Track rollers and idlers on a small crawler turn on fixed axles. One design serves all ten wheels of a machine, or 3,000 a year.

- It stands between two steel walls with inner faces 116 mm apart. Each wall has a 13 mm hole on the axis.
- Each wheel has two sealed ball bearings, 20 × 47 × 14 mm, with 44 mm between their inner rings.
- Sleeves 22 mm long fill the space from each inner ring to the wall.
- The axle does not turn, so the load on the inner rings keeps its direction.
- The worst load is 3,100 N on an idler, when both runs of its track pull with 1,570 N at the drive's peak torque. Its bearings share it.
- Rings and sleeves must be held tight between the walls, and a dealer must be able to remove the wheel with a hex key.

A stepped C45 bar does the work, turned from bright stock and zinc plated. A collar 25 mm in diameter and 44 mm long separates the inner rings.

The journals are 0.013 mm under 20 mm. A ring under a standing load does not creep as a turning one would, so it can slide on by hand. Outside the seats the bar drops to 19.96 mm, so bearings pass easily.

Collar, rings and sleeves add up to 44 + 28 + 44 = 116 mm. The axle itself is 115 mm, so the end screws clamp the stack and not the bar. Each end is tapped M12, 24 mm deep.

Each bearing brings 1,550 N, 29 mm from the wall: 45 Nm. There the 20 mm journal is already drilled 10.2 mm for the thread, which leaves a section modulus of 732 mm³ and 61 MPa, a fifth of the yield of normalised C45.

The model, in CadQuery:

```python
"""Axle."""

import math
import cadquery as cq

WHEEL_BEARING = (20, 47, 14)
BEARING_SPAN = 44
AXLE_SLIP = -0.013
BEAM_GAP, AXLE_D, AXLE_TAP = 116, 25, 24
AXLE_L = BEAM_GAP - 1


def turned(profile):
    """Revolves (radius, z) about z."""
    return cq.Workplane("XZ").polyline(profile).close().revolve(360, (0, 0), (0, 1))


def both_ends(half):
    """A profile that is symmetric about z = 0, from its upper half."""
    return [*half, *((r, -z) for r, z in reversed(half))]


def tapped(d, mouth, depth):
    """Profile of a blind tapped hole from the drill's point back to the thread's inner end; depth is signed along z."""
    pitch, way = {8: 1.25, 10: 1.5, 12: 1.75}[d], math.copysign(1, depth)
    core, floor = round(d - pitch, 1) / 2, mouth + depth + way * 3 * pitch
    return [(0, floor + way * 0.6 * core), (core, floor), (core, mouth + depth), (d / 2, mouth + depth)]


def axle_half(length, d, span, bearing, grip=AXLE_SLIP):
    """Upper half of an axle's outside, from the end inward: the bearing slides up to its journal."""
    slide, seat, start = bearing[0] / 2 - 0.02, (bearing[0] + grip) / 2, span / 2 + bearing[2] - 1
    return [(slide - 0.8, length / 2), (slide, length / 2 - 0.8), (slide, start + 1), (seat, start), (seat, span / 2), (d / 2, span / 2)]


def axle(length, d, span, bearing, thread, depth, grip=AXLE_SLIP):
    return turned(both_ends([*tapped(thread, length / 2, -depth), (thread / 2, length / 2), *axle_half(length, d, span, bearing, grip)]))


result = axle(AXLE_L, AXLE_D, BEARING_SPAN, WHEEL_BEARING, 12, AXLE_TAP)
```
